A 70 mm chromed rod slides in and out of a balancer's iron housing, and this part alone keeps it in line. The housing's nose has a bore of 86 mm, 110 mm deep from its front face, narrowing to 78 mm behind; the face itself is about 116 mm across. The rod moves 114 mm at up to 0.12 m/s, and its eye comes no closer than 49 mm to the nose. On the rod's inner end hangs a 322 mm piston in a 332 mm bore, its far edge up to 580 mm behind the nose face, and the two must never touch. Rod and piston weigh about 27 kg. The joint is greased at assembly and meets some glass dust. Quantity: 300 a year.

Length matters most here, because the piston hangs far behind the guide. I fill all but the last millimetre of the 110 mm bore.

With 0.10 mm of play, the rod can tilt about the ring's middle, which lies 528.5 mm from the piston's far edge. That edge then moves about 0.1 × 528.5 / 113 = 0.5 mm off centre. The gap there is 5 mm.

Phosphor bronze runs well on chrome with grease at this low speed. The ring is turned from bronze tube, which wastes less than solid bar. Its outside is 86.08 mm, a press fit of 0.08 mm. The bore is turned to 70.18 mm, since pressing closes it to about 70.10 mm.

A collar 104 mm across and 6 mm thick stops against the nose and sets the depth. The ring behind it is 109 mm long, 1 mm less than the bore is deep. At the full 110 mm its inner end could strike the shoulder there first and hold the collar off the nose. Chamfers of 1 mm lead the ring into the housing and the rod into the ring.

The model, in CadQuery:

```python
"""Guide ring."""

import cadquery as cq

LARGE_PRESS = 0.08

ROD_D = 70
GUIDE_RING_D = 86
GUIDE_RING_L = 109  # 1 less than the bore's depth, so that the collar meets the nose first
GUIDE_R, GUIDE_BORE_R = (GUIDE_RING_D + LARGE_PRESS) / 2, (ROD_D + 0.1 + LARGE_PRESS) / 2  # the bore closes as the ring is pressed in
GUIDE_RING = [(GUIDE_BORE_R, -GUIDE_RING_L), (GUIDE_R, -GUIDE_RING_L), (GUIDE_R, 0), (52, 0), (52, 6), (GUIDE_BORE_R, 6)]

result = (
    cq.Workplane("XZ")
    .polyline(GUIDE_RING)
    .close()
    .revolve(360, (0, 0, 0), (0, 1, 0))
    .faces("<Z or >Z")
    .edges()
    .chamfer(1)
)
```
